Please design the carrier for an electronics unit inside a sealed, dry tube of 130 mm bore. We need 24 a year. Measure from the tube's axis and from the inner face of its end cap; 152 mm is free beyond that face.

The cap offers two M5 threads, 14 mm to each side and 6 mm above the axis. The unit is 100 mm wide and 96 mm long, weighs up to 0.9 kg and gives off up to 50 W. Its middle is 94 mm from the cap, with two M5 threads in its underside, 35 mm to each side.

A metal heat shoe, 90 mm wide and 60 mm long, comes up under the unit's middle on the same two screws. Its top face is 30 mm below the axis. It takes weight and heat to the tube. Leads from the cap must rise past the carrier 34 mm to each side of the middle.

The shoe supports the far end, so this piece only has to locate the unit, draw it out with the cap and pass heat downward. One 2 mm sheet of 5052-H32 does that. It is cut by laser and folded once, with an inside radius of 2 mm, which this alloy takes easily.

The upright foot is 52 mm wide and 46 mm high, and reaches the cap's two threads. For its first 42 mm the floor keeps that width. Its edges are then 26 mm from the middle, which leaves the leads at 34 mm their way up. Beyond the neck it widens to 110 mm under the unit and ends 145 mm from the cap, 7 mm short of the free length.

At 30 mm below the axis the bore is 115 mm wide, so the edges clear it by over 2 mm. Two 5.5 mm holes let the shoe's screws clamp shoe, sheet and unit together. The heat crosses only the sheet's thickness.

The part in FreeCAD (millimetres):

```python
"""Tray. It lies along y from its foot, which is screwed to the end cap's inner face at y = 0; z = 0 is its underside, 30 below the tube's axis."""

import math
import FreeCAD as App
import Part
from FreeCAD import Vector

Y = Vector(0, 1, 0)
Z = Vector(0, 0, 1)
SIDES = (-1, 1)
CLEAR = {3: 3.4, 4: 4.5, 5: 5.5, 6: 6.6, 8: 9, 10: 11}
TRAY_Y, TRAY_W, TRAY_L, TRAY_T, TRAY_SCREWS, TRAY_NECK, TRAY_FOOT = -30, 110, 145, 2, (14, 6), 42, (52, 46)
TRAY_UNIT = 94
UNIT_HOLES = 70


def holes(shape, points, along, *steps):
    """Cuts holes from the points; each step is (diameter, depth)."""
    for point in points:
        for d, depth in steps:
            shape = shape.cut(Part.makeCylinder(d / 2, depth, Vector(*point), along))
    return shape


def on(points, z):
    return [(p[0], p[1], z) for p in points]


def pair(point, half):
    return [(point[0] + side * half, point[1]) for side in SIDES]


TRAY_HOLES = pair((0, TRAY_UNIT), UNIT_HOLES / 2)

t, (width, foot) = TRAY_T, TRAY_FOOT

# Foot and neck: one bent strip, its two bend radii about the same centre
x = -width / 2
bend = 2 * t
outer = bend - 2 * t * math.sqrt(0.5)
inner = bend - t * math.sqrt(0.5)
profile = Part.Wire([
    Part.LineSegment(Vector(x, 0, foot), Vector(x, 0, bend)).toShape(),
    Part.Arc(Vector(x, 0, bend), Vector(x, outer, outer), Vector(x, bend, 0)).toShape(),
    Part.LineSegment(Vector(x, bend, 0), Vector(x, TRAY_NECK, 0)).toShape(),
    Part.LineSegment(Vector(x, TRAY_NECK, 0), Vector(x, TRAY_NECK, t)).toShape(),
    Part.LineSegment(Vector(x, TRAY_NECK, t), Vector(x, bend, t)).toShape(),
    Part.Arc(Vector(x, bend, t), Vector(x, inner, inner), Vector(x, t, bend)).toShape(),
    Part.LineSegment(Vector(x, t, bend), Vector(x, t, foot)).toShape(),
    Part.LineSegment(Vector(x, t, foot), Vector(x, 0, foot)).toShape(),
])
strip = Part.Face(profile).extrude(Vector(width, 0, 0))

# Plate, with its upright edges rounded
plate = Part.makeBox(TRAY_W, TRAY_L - TRAY_NECK, t, Vector(-TRAY_W / 2, TRAY_NECK, 0))
plate = plate.makeFillet(3, [e for e in plate.Edges if abs(e.Vertexes[0].Z - e.Vertexes[1].Z) > t / 2])

tray = strip.fuse(plate).removeSplitter()
tray = holes(tray, on(TRAY_HOLES, 0), Z, (CLEAR[5], t))
tray = holes(tray, [(side * TRAY_SCREWS[0], 0, TRAY_SCREWS[1] - TRAY_Y) for side in SIDES], Y, (CLEAR[5], t))

result = tray
Part.show(result)
```
